- Carries the upper run of an energy chain where there is no lower run beneath it, and shelters the feed cables that lie there.
- It stands in a tray 141 mm wide inside. The chain's underside runs 46 mm above the tray's floor.
- Four feed cables pass below, up to 18 mm thick and spread over 107 mm.
- Along the girder, the chain's fixed foot ends 220 mm from mid-span. The tray ends 4,959 mm from it.
- The chain is 138 mm wide and slides at up to 3 m/s. It bears on its side links, the outer 8 mm at each side. Only its weight and that of its cables rest here.
- Dry, dusty hall.
- Thirty a year.

The chain needs a smooth floor at the height of its own lower run, with a tunnel below. An upside-down channel gives both in one piece.

It is cold-formed S235, 2.5 mm thick, 139.7 mm wide and 44.45 mm high. The top ends 1.5 mm below the chain's running height, so the chain settles onto it without meeting a step. Inside there is 134.7 mm of width and 42 mm of height, enough for the four cables side by side.

The chain's side links set the width. They begin 61 mm from the middle, and the top of a channel 120.65 mm wide ends at 60.3 mm, so they miss it by 0.7 mm and the chain drags on its crossbars. At 139.7 mm the top ends at 69.85 mm. Its folds, rounded to 5 mm outside, leave about 4 mm of each link on the flat.

That leaves 0.7 mm to each wall of the tray. No MAG nozzle reaches the channel's feet there, nor in the 10 mm beside the narrower one, so the channel is plug welded from outside through 10 mm holes in those walls, 20 mm above the tray's floor and about 500 mm apart. The tray's designer is asked for these holes. If the tray's own folds are rounded to 2.5 mm inside, the channel's feet stand about 0.8 mm up on them, and the top still ends below the chain's running height.

The length is 4,700 mm. It starts 30 mm behind the chain's foot and ends just short of the tray's end. There are no holes.

The part in CadQuery (millimetres):

```python
"""Glide channel, drawn with its running face on z = 0 and its open side up; it is fitted the other way up."""

import cadquery as cq

T2 = 2.5
GLIDE, GLIDE_L = dict(w=139.7, h=44.45, wall=T2), 4700  # carries the chain's side links over its feed cables


def channel_section(s):
    """A stock section on the YZ plane, w along Y and h along Z."""
    w, h, wall = s["w"], s["h"], s["wall"]
    return cq.Workplane("YZ").polyline(
        [
            (-w / 2, 0),
            (w / 2, 0),
            (w / 2, h),
            (w / 2 - wall, h),
            (w / 2 - wall, wall),
            (-w / 2 + wall, wall),
            (-w / 2 + wall, h),
            (-w / 2, h),
        ]
    ).close()


channel = channel_section(GLIDE).extrude(GLIDE_L / 2, both=True)

result = channel
```
